- Joins a small wind turbine's generator to the top of its steel mast.
- Below: an upright pipe, 60.3 mm outside and 54.5 mm inside, to which the part is fixed for good.
- Above: the generator's flat foot, 103 mm across, with four 9 mm holes on an 84 mm circle. M8 bolts come up from below, beside the pipe, with 16 mm washers.
- Three leads with an M23 plug pair pass down through the middle.
- Storm load: 800 N sideways, 148 mm above the face on which the foot stands.
- Outdoors in rain; coated together with the stand.
- 4,000 a year.

The storm puts 118 N m on the bolted face. If one bolt held it all against the foot's far edge, it would be pulled with under 1.3 kN, which is little for M8.

S235 welds to the pipe without preheating. A ring is laser cut from plate, then turned on both sides and drilled. It is 113 mm across and 14 mm thick.

A socket 61.2 mm wide and 7 mm deep centres a pipe of nominal size with 0.45 mm of play all round. The bore beyond is 50 mm, narrower than the pipe's inside, so the whole pipe wall seats on a shoulder while the plug still passes.

The play is there for the pipe's tolerance. Ordinary pipe may be 1% over size, 60.9 mm, and would miss a socket of 60.7 mm by 0.2 mm. This one takes it with 0.3 mm to spare.

The bolt circle leaves 3.8 mm between washers and pipe, or 3.4 mm where the pipe touches the socket's wall, and the weld must stay within that. The outer edges and the top of the bore have 1 mm chamfers, which hold the coating and spare the leads.

The model, in FreeCAD:

```python
"""Mast flange. The pipe side lies on z = 0, and the generator's foot stands on z = 14."""

import FreeCAD as App
import Part
from FreeCAD import Vector

FLANGE_BOLTS = 4
FLANGE_PCD = 84
FLANGE_HOLE_D = 9
MAST_FLANGE_D, MAST_FLANGE_T, MAST_FLANGE_EDGE = 113, 14, 1
MAST_SOCKET_D, MAST_SOCKET, MAST_BORE = 61.2, 7, 50

flange = Part.makeCylinder(MAST_FLANGE_D / 2, MAST_FLANGE_T)
flange = flange.cut(Part.makeCylinder(MAST_BORE / 2, MAST_FLANGE_T + 2, Vector(0, 0, -1)))
rims = [e for e in flange.Edges if isinstance(e.Curve, Part.Circle)]
flange = flange.makeChamfer(MAST_FLANGE_EDGE, rims)

socket = Part.makeCylinder(MAST_SOCKET_D / 2, MAST_SOCKET + 1, Vector(0, 0, -1))  # socket for DN 50 pipe, up to 1% over size
hole = Part.makeCylinder(FLANGE_HOLE_D / 2, MAST_FLANGE_T + 2, Vector(FLANGE_PCD / 2, 0, -1))
holes = [
    hole.rotated(Vector(0, 0, 0), Vector(0, 0, 1), i * 360 / FLANGE_BOLTS)
    for i in range(FLANGE_BOLTS)
]
flange = flange.cut([socket] + holes)

result = flange
Part.show(result)
```
